- Purpose: hold the home switch of a pen carriage that runs along a beam.
- Datum: the beam's left end (x), rear face (y, backward) and top (z).
- Beam: a 6 mm nut slot runs along its rear face at z = -10.
- Switch: 20 x 10 x 6.4, lying flat, underside at z = 11. Two M2 screws at x = 73.7 and 83.2, y = 36. The lever faces forward.
- Carriage: its plate passes at z = 13 to 16, with its rear edge at y = 28. At home its left edge is at x = 68.
- Rail block: fills z = 0 to 13 back to y = 3.5, and comes left to x = 65.5.
- Lever force under 1 N. The switch point must not shift in transport.
- Needed: 300 a year.

The difficulty is reach: the switch sits behind the moving carriage, but the rail block sweeps the space straight in front of it. So the bracket is fixed left of the block's travel and its shelf turns right only behind it.

It is laser cut from 3 mm steel with one bend. The upright has two clearance holes for M4, 15 mm apart, on the beam's slot; two screws stop it turning. Its right edge is at x = 63, which leaves 2.5 mm to the block.

The shelf's top is at 11 mm, so the carriage plate passes 2 mm above it. Its arm to the right starts at y = 27 and supports the whole switch. The switch holes are tapped M2 in the plate, so no nuts are needed underneath. Loads are tiny; the thickness is there for threads and against knocks.

The model, in FreeCAD:

```python
"""Switch bracket. Behind the X beam; the home switch lies on its shelf.

Drawn in the machine's coordinates: the brief's datum (the beam's left end, rear face and top) is at x = 3, y = 120, z = 200.
"""

import math
import FreeCAD as App
import Part
from FreeCAD import Vector

UP = Vector(0, 0, 1)
RIGHT = Vector(1, 0, 0)
FRONT = Vector(0, -1, 0)


def polar(centre, radius, angle):
    return centre[0] + radius * math.cos(math.radians(angle)), centre[1] + radius * math.sin(math.radians(angle))


PLATE = 3
BEND_R = 2
PLATE_BEND = BEND_R + PLATE
CLEAR = {2: 2.4, 3: 3.4, 4: 4.5, 5: 5.5}
PROFILE = 20
BEAM_Y, BEAM_TOP = 110, 200  # X beam
BEAM_BACK, BEAM_SLOT_Z = BEAM_Y + PROFILE / 2, BEAM_TOP - PROFILE / 2
CARRIAGE_X, X_RANGE = 167, (-76, 234)
LEVER_PIVOT = (9.4, -8.5)
LEVER_L = 17
SWITCH_HOLES = [(2.9, side * 4.75) for side in (-1, 1)]
LEVER_HOME = 5
SWITCH_SHELF_Z = 211
SWITCH_BRACKET_SCREWS = [(x, BEAM_SLOT_Z) for x in (43, 58)]
CARRIAGE_LEFT = -20
CARRIAGE_END = 148
CARRIAGE_CORNER = 2
LEVER_TIP = polar(LEVER_PIVOT, LEVER_L, 90 - LEVER_HOME)
SWITCH_X, SWITCH_Y = CARRIAGE_X + X_RANGE[0] + CARRIAGE_LEFT + CARRIAGE_CORNER + LEVER_TIP[1], CARRIAGE_END + LEVER_TIP[0]
SWITCH_SCREWS = [(SWITCH_X - v, SWITCH_Y - u) for u, v in SWITCH_HOLES]


def outline(*corners):
    """A polygon of corners (x, y, z), or (x, y, z, radius) where they are rounded."""
    points = [Vector(*c[:3]) for c in corners]
    turns = []
    for i, c in enumerate(corners):
        p = points[i]
        if len(c) == 3:
            turns.append([p])
            continue
        r = c[3]
        a = (points[i - 1] - p).normalize()
        b = (points[(i + 1) % len(points)] - p).normalize()
        half = a.getAngle(b) / 2
        reach = r / math.tan(half)
        middle = p + (a + b).normalize() * (r / math.sin(half) - r)
        turns.append([p + a * reach, middle, p + b * reach])
    edges = []
    for i, turn in enumerate(turns):
        edges.append(Part.LineSegment(turns[i - 1][-1], turn[0]).toShape())
        if len(turn) == 3:
            edges.append(Part.Arc(*turn).toShape())
    return Part.Face(Part.Wire(edges))


def bend(centre, a, b, t, r=BEND_R):
    """The section of a bend about centre, between two faces that look toward a and b."""
    middle = (a + b).normalize()
    inner, outer = [Part.Arc(centre + a * k, centre + middle * k, centre + b * k).toShape() for k in (r, r + t)]
    start, end = [Part.LineSegment(centre + v * r, centre + v * (r + t)).toShape() for v in (a, b)]
    return Part.Face(Part.Wire([inner, end, outer, start]))


x0, x1, knee = SWITCH_BRACKET_SCREWS[0][0] - 8, SWITCH_BRACKET_SCREWS[1][0] + 8, SWITCH_SHELF_Z - PLATE_BEND

bottom = BEAM_SLOT_Z - 8
plate = outline(
    (x0, BEAM_BACK, bottom, 3),
    (x1, BEAM_BACK, bottom, 3),
    (x1, BEAM_BACK, knee),
    (x0, BEAM_BACK, knee),
).extrude(Vector(0, PLATE, 0))

corner = bend(Vector(x0, BEAM_BACK + PLATE_BEND, knee), FRONT, UP, PLATE).extrude(RIGHT * (x1 - x0))

root, near, far, end = BEAM_BACK + PLATE_BEND, CARRIAGE_END - 1, SWITCH_Y + 2, SWITCH_X + 11
z = SWITCH_SHELF_Z - PLATE
shelf = outline(
    (x0, root, z),
    (x1, root, z),
    (x1, near, z, 3),
    (end, near, z, 2),
    (end, far, z, 2),
    (x0 + 15, far, z, 5),
    (x0, near - 3, z, 5),
).extrude(Vector(0, 0, PLATE))

holes = [Part.makeCylinder(CLEAR[4] / 2, PLATE + 2, Vector(x, BEAM_BACK - 1, v), Vector(0, 1, 0)) for x, v in SWITCH_BRACKET_SCREWS]
holes += [Part.makeCylinder(2 / 2, PLATE + 2, Vector(x, y, z - 1)) for x, y in SWITCH_SCREWS]

result = plate.multiFuse([corner, shelf]).cut(Part.makeCompound(holes)).removeSplitter()
Part.show(result)
```
